A folding drone arm swings on this piece, through 128°, each time the drone is packed or opened. It passes through a fork on the frame and two ears on the arm.

Datum: the fork's upper outer face.

- Fork: two flanges, each 5.5 mm thick, with outer faces 71 mm apart. The holes are reamed in line to 10.0 mm.
- Ears: between the flanges, each with a plain bush of 10 mm bore and 7 mm length, right beside its flange.
- At full power the rotors lift 470 N, 732 mm out along the arm. In the worst case the hinge takes all of that moment, 344 N·m, as opposite forces on the two ears.
- It must come out again for service, from above, with common tools.

Outdoors, with fertiliser and daily washing. Four a drone: 120,000 a year.

The 344 N·m becomes 5.3 kN at each flange, acting 6.3 mm from the middle of the bush. That is 33 N·m of bending, or about 340 MPa in a 10 mm pin. Plain steel would be marginal, so I use bolt steel hardened to 34 HRC.

The shank is ground to 9.95 mm and turns freely in holes and bushes. It is 70 mm long, 1 mm short of the fork's far face, so a washer and nut draw up on the fork and not on the shoulder. The M8 end stands 13 mm beyond that face, enough for both. The head is 16 mm across and 6 mm high, with a 6 mm hexagon socket for a key from above.

Cold heading forms the head and shank without waste, and the thread is rolled. Zinc flake protects against fertiliser.

The part in FreeCAD (millimetres):

```python
"""Pivot bolt."""

import math
import FreeCAD as App
import Part
from FreeCAD import Vector

Z = Vector(0, 0, 1)
BEAM_SEAT = 35.5
PIN_D = 10


def sin(degrees):
    return math.sin(math.radians(degrees))


def cos(degrees):
    return math.cos(math.radians(degrees))


def turned(profile):
    """A revolved profile of (radius, height) corners."""
    points = [Vector(r, 0, z) for r, z in profile]
    face = Part.Face(Part.makePolygon(points + points[:1]))
    return face.revolve(Vector(0, 0, 0), Z, 360)


def polygon(flats, count=6):
    return [(flats / 2 / cos(180 / count) * cos(360 * k / count), flats / 2 / cos(180 / count) * sin(360 * k / count)) for k in range(count)]


def shoulder_bolt(head, shank, length, thread):
    """Head above z = 0, a plain shank, and an M8 end."""
    r, tip = shank / 2, -length - thread
    return [(0, head), (7.4, head), (8, head - 0.6), (8, 0), (r, 0), (r, 0.5 - length), (4, -length), (4, tip + 0.8), (3.2, tip), (0, tip)]


PIN_PLAY = 0.05
PIVOT_BOLT = shoulder_bolt(6, PIN_D - PIN_PLAY, 2 * BEAM_SEAT - 1, 14)

bolt = turned(PIVOT_BOLT)
points = [Vector(x, y, 6) for x, y in polygon(6)]
socket = Part.Face(Part.makePolygon(points + points[:1])).extrude(Z * -3.5)
bolt = bolt.cut(socket)

result = bolt
Part.show(result)
```
